- Carries the right end of a trolley's push bar.
- Datum: front face of the trolley's right corner post, at floor level. The post is 30 mm wide and its top is 635 mm up; the arm may not stand above that where it joins.
- The push bar is 30 mm square tube, turned so that its faces slope at 45°. Its axis is 76 mm in front of the datum and 689 mm up, and its end, in line with the post, is cut at 45°.
- The parked basket's hoop reaches 50 mm in front of the datum at the trolley's middle, from 705 mm up.
- One person pushes or pulls with 200 N, at worst all on one side.
- Wet hands, drips, knocks.
- 60 a year.

The bar has to stay in front of the basket, so the arm leans out at 45°: 107 mm on its axis takes it 76 mm forward and 76 mm up. That leaves 14 mm between bar and hoop at the middle, and more toward the sides, where the hands go.

It is 30 x 30 x 2 mm square tube in S235, like the bar, so their faces run on flush. With all 200 N on this arm, the root sees 200 x 76 = 15 N·m, about 8 MPa.

The lower end is cut at 45° to lie flat on the upright post, and the cut's upper edge comes level with the post's top. The upper end is mitred at 45° sideways, longer on the outside, to turn the corner into the bar. Both ends are closed by welding, and the finished trolley is powder coated.

CAD program (FreeCAD, mm):

```python
"""Right push arm, drawn upright.

The origin is where its axis meets the post's front face, 614 mm above the floor.
On the trolley z leans 45° forward, y points up and back, and x to the outside.
"""

from math import radians, tan
import FreeCAD as App
import Part
from FreeCAD import Vector

TUBE = 30
SQUARE_TUBE = (TUBE, TUBE, 2)
PUSH_ARM = 107
PUSH_RISE = 45


def rounded_box(w, h, radius, start, end):
    """Box along z from start to end, centred on the axis, with rounded long edges."""
    box = Part.makeBox(w, h, end - start, Vector(-w / 2, -h / 2, start))
    long_edges = [e for e in box.Edges if e.BoundBox.ZLength > (end - start) / 2]
    return box.makeFillet(radius, long_edges)


def box_tube(w, h, wall, start, end):
    """Rounded box tube along z from start to end."""
    outer = rounded_box(w, h, 1.5 * wall, start, end)
    inner = rounded_box(w - 2 * wall, h - 2 * wall, 0.5 * wall, start, end)
    return outer.cut(inner)


def prism(points, direction):
    """Closed polygon through the points, extruded along direction."""
    return Part.Face(Part.makePolygon(points + points[:1])).extrude(direction)


side = 1

low, high = -TUBE, PUSH_ARM + TUBE
start_rise = TUBE * tan(radians(PUSH_RISE))
end_rise = TUBE * tan(radians(side * 45))

# the start cut rises toward y, the end cut toward x
start_cut = prism(
    [
        Vector(-TUBE, -TUBE, -start_rise),
        Vector(-TUBE, TUBE, start_rise),
        Vector(-TUBE, TUBE, high),
        Vector(-TUBE, -TUBE, high),
    ],
    Vector(2 * TUBE, 0, 0),
)
end_cut = prism(
    [
        Vector(-TUBE, -TUBE, low),
        Vector(TUBE, -TUBE, low),
        Vector(TUBE, -TUBE, PUSH_ARM + end_rise),
        Vector(-TUBE, -TUBE, PUSH_ARM - end_rise),
    ],
    Vector(0, 2 * TUBE, 0),
)

result = box_tube(*SQUARE_TUBE, low, high).common(start_cut).common(end_cut)
Part.show(result)
```
